Two of these leaves, identical and one turned half round, make a hinge for a small chest's lid. Measure from the pin's axis and from the middle of the pin.

The pin is 1.8 mm in diameter, with 20 mm between its heads. Its axis runs 1.6 mm out from the flat wooden face that carries the leaf. Each leaf takes two countersunk wood screws, with 2 mm threads and 4 mm heads of 90°, placed 6 mm either side of the middle and 6 mm from the axis. The heads must lie flush. The pilot holes in the wood can be countersunk.

The wood is flat for 14 mm from the axis. The leaves must turn freely and keep the lid from moving sideways. At worst, a full chest hangs from one hinge with 12 N. Fittings should look like old brass. 200,000 a year.

At this number a progressive die pays, so the leaf is one pressing of 0.61 mm DC01 steel strip, brass plated and darkened.

It has two knuckles, each 4.85 mm long and set off to one side. Turned half round, a second leaf fills the spaces with 0.15 mm between knuckles, which holds the lid sideways. The knuckles are curled through 290° to a 1.95 mm bore, 0.15 mm over the pin. Bore radius plus thickness puts the axis 1.6 mm from the wood.

With 12 N on two knuckles, the curl sees 6 × 1.28 / (4.85 × 0.61² / 6) = 26 MPa, so the thin strip is enough.

It is thinner than a screw head. The holes are therefore 3.2 mm wide, countersunk to 4 mm, and the head's cone goes on into the wood. The leaf ends 9.5 mm from the axis, well within the flat, with 1 mm corners.

The part in CadQuery (millimetres):

```python
"""Hinge leaf. Lies on the wood, with the pin's axis along x over y = 0."""

import math

import cadquery as cq

HEAD_D = 4
HINGE_L = 20
KNUCKLES = 4
KNUCKLE_GAP = 0.15
LEAF_W, LEAF_T, LEAF_CORNER, CURL = 9.5, 0.61, 1, 290
LEAF_HOLE_X, LEAF_HOLE_Y, LEAF_HOLE_D = 6, 6, 3.2
PIN_D = 1.8
PIN_PLAY = 0.15
BORE_R = (PIN_D + PIN_PLAY) / 2
AXIS_OUT = BORE_R + LEAF_T
NOTCH = AXIS_OUT + 0.3
LEAF_L = HINGE_L - KNUCKLE_GAP
KNUCKLE_W = HINGE_L / KNUCKLES - KNUCKLE_GAP
KNUCKLE_X = [-LEAF_L / 2, KNUCKLE_GAP / 2]
LEAF_HOLES = [(-LEAF_HOLE_X, -LEAF_HOLE_Y), (LEAF_HOLE_X, -LEAF_HOLE_Y)]


def bent(centre, radius, thickness, start, angle):
    """Section of a bend: a piece of a ring, from its inner radius outward."""

    def at(r, part):
        a = math.radians(start + angle * part)
        return centre[0] + r * math.cos(a), centre[1] + r * math.sin(a)

    outer = radius + thickness
    return (
        cq.Workplane("YZ")
        .moveTo(*at(radius, 0))
        .lineTo(*at(outer, 0))
        .threePointArc(at(outer, 0.5), at(outer, 1))
        .lineTo(*at(radius, 1))
        .threePointArc(at(radius, 0.5), at(radius, 0))
        .close()
    )


leaf = (
    cq.Workplane("XY", origin=(0, -LEAF_W, 0))
    .box(LEAF_L, LEAF_W - NOTCH, LEAF_T, centered=(True, False, False))
    .edges("|Z")
    .edges("<Y or >X")
    .fillet(LEAF_CORNER)
)

knuckle = (
    bent((0, AXIS_OUT), BORE_R, LEAF_T, -90, CURL)
    .extrude(KNUCKLE_W)
    .union(
        cq.Workplane("XY", origin=(0, -NOTCH, 0))
        .box(KNUCKLE_W, NOTCH, LEAF_T, centered=False)
    )
)
for x in KNUCKLE_X:
    leaf = leaf.union(knuckle.translate((x, 0, 0)))

result = (
    leaf.copyWorkplane(cq.Workplane("XY", origin=(0, 0, LEAF_T)))
    .pushPoints(LEAF_HOLES)
    .cskHole(LEAF_HOLE_D, HEAD_D, 90)
)
```
